This is the left arm of a palm-size toy robot, turned all the way round by a child's hand, 200,000 a year. Sideways sizes count from the robot's middle plane: a 4.6 mm shoulder pin enters the arm at 15.45 mm and goes 7 mm in, with a flat 1.6 mm from its axis beyond the first 2.5 mm; a claw's tongue, 3.7 mm high and lying between 21.5 and 25 mm, enters 10.6 mm ahead of and 19.7 mm below the shoulder axis, points up and back at 34° and is 5 mm long, with a cross groove 1.2 mm wide and 0.8 mm deep in its outer face, 1.2 mm from the end. The chest reaches 15.4 mm near the shoulder, its boss round the pin reaches 15.3 mm and a wheel cover reaches 19.7 mm about 25 mm from the shoulder axis, and the arm must bear 67 N pulled along the pin and 18 N sideways at the claw.

The arm is one ABS moulding, hollow and open toward the body. The open side is mostly hidden and lets one core form the inside, with side walls of about 1.2 mm in the upper arm. The outer wall is 1.6 mm there but up to 2.8 mm under the forearm's cuff, enough to leave a sink mark; before the mould is made, the core should go 1 mm deeper there, keeping 1.2 mm inside the cuff's edges and stopping 1.2 mm short of the wrist pocket, whose floor and rib must stay to hold the claw.

The pin is glued into a post 6.8 mm across, with 0.06 mm round it for the glue. The glued surface is about 100 mm², so 67 N gives 0.7 MPa. A 1.2 mm rib below the post braces it against prying. The socket copies the pin's flat, which keeps the arm from turning on the pin, and the step where the flat begins sets how deep the pin goes in.

The shoulder shell starts at 15.8 mm and clears the chest by 0.4 mm. Toward the wrist the forearm's inner side steps out from 19.7 to 21.4 mm, so that it passes the wheel cover.

The wrist pocket is open toward the body and takes the tongue sideways. A rib in it fills the groove and stops the claw from being pulled out lengthwise. Glue keeps it from slipping back out toward the body.

The part in CadQuery (millimetres):

```python
"""Left arm, drawn in its place: x = 0 is the robot's middle plane, the robot looks along -y, and the shoulder axis lies at y = 0, z = 38."""

import math
import cadquery as cq

WALL = 1.2
DRAFT = 0.7
SHUT_OFF = 3  # lean of the edges of an opening, along which the mould's halves shut on each other
LEAD_IN = 0.3
SHOULDER_Z = 38
SHOULDER_X = 15.3
JOURNAL_D = 4.6
SHANK_FLAT, SHANK_ROUND, SHANK_L, SOCKET_D, SOCKET_X = 1.6, 2.5, 7, 6.8, SHOULDER_X + 0.15
ARM_X, ARM_OUT, ARM_HALF, ARMOUR_X, ARMOUR_Z = 19.7, 26, 3.5, 15.8, 30.3
ARMOUR = [(29.8, 6, 6.8, 6.8, 4), (33, 6.1, 6.9, 6.9, 4), (36.5, 6.1, 6.5, 6.5, 3.6), (39.5, 5.7, 5.5, 5.5, 3.2), (41.8, 4.6, 4.1, 4.1, 2.8), (43.2, 3, 2.4, 2.4, 2.5), (43.9, 0.9, 0.6, 0.6, 2.4)]
ELBOW_Z, FOREARM_DIP = 25.5, 34
CUFF = [(2.6, 4.1, 7.4, 7.4, 3.8), (7, 3.9, 7.3, 7.3, 3.8), (12.8, 3.3, 7, 7, 3.8)]
WRIST_X, PALM_X, PALM_S = 21.4, 23.9, 15.6
TONGUE_W, TONGUE_H, TONGUE_L, TONGUE_BEVEL, TONGUE_KEY = 3.5, 3.7, 5, 0.9, 0.8  # holds the claw in the wrist
CLAW_PARTING = 1.2


def polygon(points):
    return cq.Sketch().polygon([*points, points[0]])


def rectangle(u0, u1, v0, v1):
    return polygon([(u0, v0), (u1, v0), (u1, v1), (u0, v1)])


def drawn(outline, axis, start, end, draft=DRAFT):
    """The outline, true to size at start, drawn along the axis to end and shrinking by the draft. It is (y, z) along x, (x, z) along y, (x, y) along z."""
    plane, way = {"x": ("YZ", 1), "y": ("XZ", -1), "z": ("XY", 1)}[axis]
    return cq.Workplane(plane).workplane(offset=way * start).placeSketch(outline).extrude(way * (end - start), taper=draft)


def pin(d, start, end):
    """A round boss or hole on the shoulder axis, of diameter d at start."""
    length = abs(end - start)
    return cq.Solid.makeCone(d / 2, d / 2 - length * math.tan(math.radians(DRAFT)), length, cq.Vector(start, 0, SHOULDER_Z), cq.Vector(end - start, 0, 0))


def running(lengths):
    """Running totals, from 0."""
    totals = [0]
    for length in lengths:
        totals.append(totals[-1] + length)
    return totals


def span_at(totals, s):
    """Index of the span that s lies in."""
    return min(sum(total <= s for total in totals), len(totals) - 1) - 1


def even(rows, count=32):
    """Rows at even steps, on curves through the given ones that never overshoot them."""
    steps = [math.hypot(b[0] - a[0], max(abs(b[1] - a[1]), abs(b[2] - a[2]))) for a, b in zip(rows, rows[1:])]
    rates = [[(v - u) / h for u, v in zip(a, b)] for a, b, h in zip(rows, rows[1:], steps)]
    slopes = [rates[0], *([2 * p * q / (p + q) if p * q > 0 else 0 for p, q in zip(a, b)] for a, b in zip(rates, rates[1:])), rates[-1]]
    starts, out = running(steps), []
    for i in range(count):
        s = i * starts[-1] / (count - 1)
        k = span_at(starts, s)
        t, h = (s - starts[k]) / steps[k], steps[k]
        out.append([(1 + 2 * t) * (1 - t) ** 2 * a + t * (1 - t) ** 2 * h * p + t * t * (3 - 2 * t) * b + t * t * (t - 1) * h * q
                    for a, b, p, q in zip(rows[k], rows[k + 1], slopes[k], slopes[k + 1])])
    return out


def arch(z, half, deep, full, past=0.15, spans=20):
    """Half an oval at height z, whose flanks lean in by the draft and run on a little past the parting."""
    deep += past
    lean = min(math.tan(math.radians(1.5 * DRAFT)) * deep, 0.4 * half)
    fine = []
    for k in range(401):
        rise, across = abs(math.sin(k * math.pi / 400)) ** (2 / full) * (0 < k < 400), math.cos(k * math.pi / 400)
        fine.append(cq.Vector((half - lean * rise) * math.copysign(abs(across) ** (2 / full), across), past - deep * rise, z))
    tails = [cq.Vector(way * lean, deep, 0).normalized() * (0.13 * (half + deep)) for way in (1, -1)]
    fine = [fine[0] + tails[0], *fine, fine[-1] + tails[1]]
    run = running((b - a).Length for a, b in zip(fine, fine[1:]))
    points = [fine[0]]
    for k in range(1, spans):
        s = run[-1] * k / spans
        i = span_at(run, s)
        points.append(fine[i] + (fine[i + 1] - fine[i]) * ((s - run[i]) / (run[i + 1] - run[i])))
    points.append(fine[-1])
    ways = [cq.Vector(-lean, -way * deep, 0).normalized() * (run[-1] / spans) for way in (1, -1)]
    curve = cq.Edge.makeSpline(points, tangents=ways, parameters=[float(k) for k in range(spans + 1)], scale=False)
    return cq.Wire.assembleEdges([curve, cq.Edge.makeLine(fine[-1], fine[0])])


def swell(rows):
    """The front half of a body, lofted upward through its rows."""
    rows = [(z, half, front, full) for z, half, front, rear, full in rows]
    rows = even(rows) if len(rows) > 3 else rows
    front_half = cq.Workplane("XY").box(60, 30, 120).translate((0, -15, 0))
    return cq.Workplane(obj=cq.Solid.makeLoft([arch(*row) for row in rows])).intersect(front_half)


def forearm(s, w):
    """(y, z) of the point s along the forearm from the elbow and w above its axis."""
    c, n = math.cos(math.radians(FOREARM_DIP)), math.sin(math.radians(FOREARM_DIP))
    return -s * c - w * n, ELBOW_Z - s * n + w * c


def limb(half, wrist_half, top, end):
    """Side outline of upper arm and forearm."""
    knee = half * math.tan(math.radians(45 - FOREARM_DIP / 2))
    return (
        polygon([(-half, top), (-half, ELBOW_Z + knee), forearm(end, wrist_half), forearm(end, -wrist_half), (half, ELBOW_Z - knee), (half, top)])
        .vertices(cq.selectors.NearestToPointSelector((half, ELBOW_Z - knee, 0)))
        .fillet(half + 1)
        .reset()
        .vertices(cq.selectors.NearestToPointSelector((-half, ELBOW_Z + knee, 0)))
        .fillet(0.8)
        .reset()
    )


def rounded(width, height, radius, x, z):
    """A rounded rectangle across the x axis."""
    return cq.Sketch().rect(width, height).vertices().fillet(radius).reset().moved(cq.Location(cq.Vector(0, z, x)))


def shank(grow):
    """The shoulder pin's end, from the socket's mouth: round where it bends most, then with a flat toward +y, whose step sets its depth."""
    flat = drawn(rectangle(SHANK_FLAT + grow, 6, SHOULDER_Z - 5, SHOULDER_Z + 5), "x", SOCKET_X + SHANK_ROUND, SOCKET_X + SHANK_L + 1, -DRAFT)
    return cq.Workplane(obj=pin(JOURNAL_D + 2 * grow, SOCKET_X, SOCKET_X + SHANK_L + 10 * grow)).cut(flat)


def tongue(grow):
    """The claw's tongue, about the palm's axis. It tapers toward its outer face, where a rib in the wrist keys into its groove."""
    wrist, inner, h = PALM_S - CUFF[-1][0], WRIST_X - PALM_X + 0.1, TONGUE_H / 2 + grow
    outer, end = inner + TONGUE_W + grow, wrist + TONGUE_L + grow
    flank = lambda x, way: (x, way * (h - (x - inner) * math.tan(math.radians(SHUT_OFF))))
    mouth = inner - 40 * grow
    section = polygon([(mouth, CLAW_PARTING), flank(mouth + 0.04, -1), flank(outer - TONGUE_BEVEL, -1), (outer, TONGUE_BEVEL - h), flank(outer, 1), flank(mouth + 0.02, 1)])
    return drawn(section, "y", 1, end, 0).cut(drawn(rectangle(outer - TONGUE_KEY, outer + 1, end - 2.4, end - 1.2 - 3 * grow), "z", -h, h, 0))


def arm_outside():
    end = CUFF[-1][0]
    # the shoulder armour's dome, outside the arm's parting
    dome = swell(ARMOUR).rotate((0, 0, 0), (0, 0, 1), 90).translate((ARM_X, 0, 0))
    rim = dome.faces("<X").val().outerWire()
    inner = rim.transformGeometry(cq.Matrix([[1, 0, 0, ARMOUR_X - ARM_X], [0, 0.92, 0, 0], [0, 0, 0.98, 0.02 * SHOULDER_Z], [0, 0, 0, 1]]))
    notch = [(14, 28), (14, 33.4), (16.6, 33), (18.2, 32.1), (ARM_X - 0.6, ARMOUR_Z + 0.1), (ARM_X, ARMOUR_Z), (30, ARMOUR_Z + 0.2), (30, 28)]
    sunk = cq.Workplane("YZ", origin=(ARM_OUT, 0, ARMOUR_Z - 1)).ellipse(4.4, 6).extrude(2)  # the arch sunk in the armour's side
    shoulder = dome.union(cq.Solid.makeLoft([rim, inner], True)).cut(drawn(polygon(notch), "y", -9, 9, 0)).cut(sunk)

    bone = (
        drawn(limb(ARM_HALF, 2.9, 35, end + 3), "x", ARM_X, ARM_OUT - 0.1)
        .faces(">X")
        .edges()
        .filter(lambda e: e.Center().z < 34.5 and math.dist((e.Center().y, e.Center().z), forearm(end + 3, 0)) > 1)
        .fillet(2.2)
    )
    cuff = (
        swell(CUFF)
        .rotate((0, 0, 0), (0, 0, 1), 90)
        .rotate((0, 0, 0), (1, 0, 0), 90 + FOREARM_DIP)
        .translate((ARM_X, 0, ELBOW_Z))
        .cut(drawn(polygon([forearm(6.2, -0.6), forearm(15, -1.4), forearm(15, -6), forearm(5.2, -6)]), "x", ARM_X - 1, 30, 0))
    )
    wrist = drawn(polygon([forearm(end - 0.05, 6), forearm(end + 9, 6), forearm(end + 9, -6), forearm(end - 0.05, -6)]), "x", ARM_X - 1, 30, -DRAFT)
    return shoulder.union(bone.union(cuff).cut(wrist)).union(pin(SOCKET_D - 0.2, ARM_X, SOCKET_X))


def arm_room():
    """The arm is hollow and open toward the body."""
    end = CUFF[-1][0]
    shoulder = (
        cq.Workplane("YZ")
        .placeSketch(
            rounded(9, 11.2, 3.6, ARMOUR_X - 1, SHOULDER_Z - 1),
            rounded(8.8, 10.2, 3.6, ARM_X + 1.5, SHOULDER_Z - 1.3),
            rounded(6.6, 6.4, 2.8, ARM_OUT - 1.5, SHOULDER_Z - 3),
        )
        .loft(ruled=True)
    )
    lead_in = cq.Solid.makeCone(JOURNAL_D / 2 + LEAD_IN, JOURNAL_D / 2, LEAD_IN, cq.Vector(SOCKET_X, 0, SHOULDER_Z), cq.Vector(1, 0, 0))
    claw = tongue(0.05).rotate((0, 0, 0), (1, 0, 0), FOREARM_DIP).translate((PALM_X, *forearm(PALM_S, 0)))
    # the forearm's inner side steps out toward the wrist
    relief = polygon([(ARM_X - 1, -4.2), (ARM_X + 0.01, -4.2), (WRIST_X, -7.2), (WRIST_X, -end - 2), (ARM_X - 1, -end - 2)])
    return (
        drawn(limb(ARM_HALF - WALL, 1.9, 34, end - WALL - 0.1), "x", ARM_X - 5, ARM_OUT - 1.7)
        .union(shoulder)
        .cut(pin(SOCKET_D, ARM_OUT, ARMOUR_X - 2))
        .cut(drawn(rectangle(-0.6, 0.6, ARMOUR_Z + 1, SHOULDER_Z - JOURNAL_D / 2), "x", ARM_OUT, ARM_X + 0.3))  # a rib braces the socket
        .union(shank(0.06))
        .union(lead_in)
        .union(claw)
        .union(drawn(relief, "z", -5, 5, 0).rotate((0, 0, 0), (1, 0, 0), FOREARM_DIP).translate((0, 0, ELBOW_Z)))
    )


result = arm_outside().cut(arm_room())
```
